We need a guide for a spring-loaded copper contact that carries up to 80 A of weld current. The current has to leave by the contact's own lead. None may pass through the guide into the aluminium plate around it.

The plate has a blind seat, 18 mm in diameter and 11 mm deep; measure from its mouth. The contact's stem is a slot shape, 13.75 x 9.75 mm and 9.5 mm long. Its 18 mm shoulder runs 1.1 mm outside the mouth when new and 4.1 mm when worn, and can be pushed back until it meets the guide. A 7.4 mm coil spring inside the stem pushes on the guide's bottom with 24 N. The contact rubs on a turning face, so it must slide freely without rotating. Ten pieces a year, used dry and warm.

Insulation, free sliding and a hold against rotation settle this part. Phenolic laminate insulates, bears the warmth and machines cleanly.

I turn the outside to 18.06 mm, a 0.06 mm press fit in the seat, with a 0.5 mm lead-in. No screw is then needed. The length of 11 mm brings it flush with the plate. But the seat is blind, and a plain round guide gives the air under it no way out. If the fit seals, that air is at about 10 bar when the guide is still 1 mm short of the bottom, and it can hold the guide off its seat or crack its floor. So I mill a flat 0.3 mm deep along the whole length of the outside, which lets the air out. It lies beside a long side of the slot, where it leaves 3.7 mm of the 4 mm wall.

The pocket is milled as a 14 x 10 mm slot, so the stem's own shape stops it turning. That leaves 0.25 mm of play. Even if the whole press fit closes the slot, 0.19 mm remains.

The pocket is 10 mm deep, so the 9.5 mm stem doesn't touch bottom when the shoulder meets the guide. The remaining 1 mm floor keeps the spring off the plate. At the ends of the slot the wall is still 2 mm thick.

The part in OpenSCAD (millimetres):

```openscad
// Brush guide.

$fn = 96;
eps = 0.01;

lead_in = 0.5;
brush_stem = [14, 10];
guide_d = 18;
guide_l = 11;
guide_floor = 1;
guide_grip = 0.06;
guide_vent = 0.3;  // depth of the flat that lets the air out of the blind seat

guide_r = (guide_d + guide_grip) / 2;
guide_outside = [
    [guide_r - lead_in, -guide_l],
    [guide_r, lead_in - guide_l],
    [guide_r, 0]
];

module slot(size) {
    hull()
        for (side = [-1, 1])
            translate([side * (size[0] - size[1]) / 2, 0])
                circle(d = size[1]);
}

difference() {
    rotate_extrude()
        polygon(concat([[0, -guide_l]], guide_outside, [[0, 0]]));

    translate([0, 0, guide_floor - guide_l])
        linear_extrude(guide_l - guide_floor + eps)
            slot(brush_stem);

    translate([-guide_d / 2, guide_r - guide_vent, -guide_l - eps])
        cube([guide_d, guide_d, guide_l + 2 * eps]);
}
```
